- Top and both sides of a bench solvent pump's case. It lifts off upward for service.
- Datum, in mm: x from the case's middle, y back from the front panel's face, z above the bench.
- Front panel: 280 wide, z 10 to 197, top corners of radius 7, rear edge at y 25. The case ends at y 464.
- Chassis inside: 276.5 wide; end walls reach z 194.5, the drive's belt 193, everything else 188.
- M5 threads behind both sides, as y/z: 33.5/171.5, 33.5/46.5, 302.5/19, 452/171.5. One more on the right at 327/171.5 and on the left at 452/73.
- A separate panel fills the right side behind y 316 and below z 138, flush, with a corner of radius 4.
- A like pump of up to 21 kg stands on top. Its rubber feet, 17 across, lie at x ±105, y 46.5 and 410.
- An earth lead must connect inside.
- Wiped clean; solvent splashes. 600 a year.

The cover has to close three sides, carry a second pump and keep its feet from sliding. At 600 a year I punch and bend it from 1.5 mm DC01 steel and paint it. Steel also lets an earth tab be welded inside.

Two bends make a U. Their outside radius is 7 mm, so the edge runs on from the front panel's corners. The sides leave 0.25 mm each to the chassis, so the cover can slide down over it.

Each foot stands in a dimple with a 21 mm flat floor, 2 mm clear all round a 17 mm foot. The dimples are 1.8 mm deep with 45 degree sides, made by a small forming punch.

Shared evenly, a foot would bring 21 x 9.81 / 4 = 52 N. But the motor and drive put the upper pump's centre of mass some 35 mm to the right of the feet's middle and as far forward, so the front right foot brings about 52 x (1 + 35 / 105 + 35 / 182) = 79 N, 35 mm in from the side. Where the top sags 1 mm over the chassis's end walls, it rests on them. The sag is to be tested.

The right side is cut away round the separate panel with a 0.4 mm seam, the same as behind the front panel. Ten 5.5 mm holes take the M5 screws.

The model, in OpenSCAD:

```openscad
// Cover.

$fn = 96;

WIDTH = 280;
DEPTH = 464;
BOTTOM = 10;
TOP = 197;
CORNER = 7;
T = 1.5;  // sheet
SIDE = WIDTH / 2;
SEAM = 0.4;
FEET = [for (x = [-105, 105], y = [46.5, 410]) [x, y]];  // a stacked module's feet stand in the dimples above them
DIMPLE_D = 21;
DIMPLE_H = 1.8;
FRONT_SCREWS = [[33.5, 171.5], [33.5, 46.5]];
REAR_Y = 452;
BAY_SCREW_Y = 327;
SILL_SCREW = [302.5, 19];
UPPER_Z = FRONT_SCREWS[0][1];
PANEL_Z = 73;
PANEL_Y = 316;
PANEL_TOP = 138;
PANEL_R = 4;
BOTH_SIDES = concat(FRONT_SCREWS, [SILL_SCREW, [REAR_Y, UPPER_Z]]);
RIGHT_SCREWS = concat(BOTH_SIDES, [[BAY_SCREW_Y, UPPER_Z]]);
LEFT_SCREWS = concat(BOTH_SIDES, [[REAR_Y, PANEL_Z]]);
BEZEL_D = 25;
SCREW_HOLE_D = 5.5;
EPS = 0.01;

// Rectangle standing on y = 0, its two lower corners rounded.
module outline(width, height, radius) {
    hull() {
        for (x = [-1, 1])
            translate([x * (width / 2 - radius), radius])
                circle(radius);
        translate([-width / 2, radius])
            square([width, height - radius]);
    }
}

// Section of a sheet bent to a U, standing on its outside.
module channel(width, height, radius) {
    difference() {
        outline(width, height, radius + T);
        translate([0, T])
            outline(width - 2 * T, height - T + EPS, radius);
    }
}

// Cones that widen upwards, one above each foot; they run on by EPS at the top.
module dimples(z) {
    for (p = FEET)
        translate([p[0], p[1], z - DIMPLE_H])
            cylinder(h = DIMPLE_H + EPS, r1 = DIMPLE_D / 2, r2 = DIMPLE_D / 2 + DIMPLE_H + EPS);
}

// Screw holes through the side wall whose lower x is given.
module screw_holes(x, screws) {
    for (p = screws)
        translate([x - EPS, p[0], p[1]])
            rotate([0, 90, 0])
                cylinder(h = T + 2 * EPS, d = SCREW_HOLE_D);
}

module panel_opening() {
    translate([SIDE - T - EPS, PANEL_Y - SEAM, PANEL_TOP + SEAM - TOP])
        rotate([90, 0, 90])
            linear_extrude(T + 2 * EPS)
                offset(r = PANEL_R) offset(delta = -PANEL_R)
                    square([DEPTH, TOP]);
}

module cover() {
    difference() {
        union() {
            translate([0, BEZEL_D + SEAM, TOP])
                rotate([-90, 0, 0])
                    linear_extrude(DEPTH - BEZEL_D - SEAM)
                        channel(WIDTH, TOP - BOTTOM, CORNER - T);
            dimples(TOP - T);
        }
        dimples(TOP);
        panel_opening();
        screw_holes(SIDE - T, RIGHT_SCREWS);
        screw_holes(-SIDE, LEFT_SCREWS);
    }
}

cover();
```
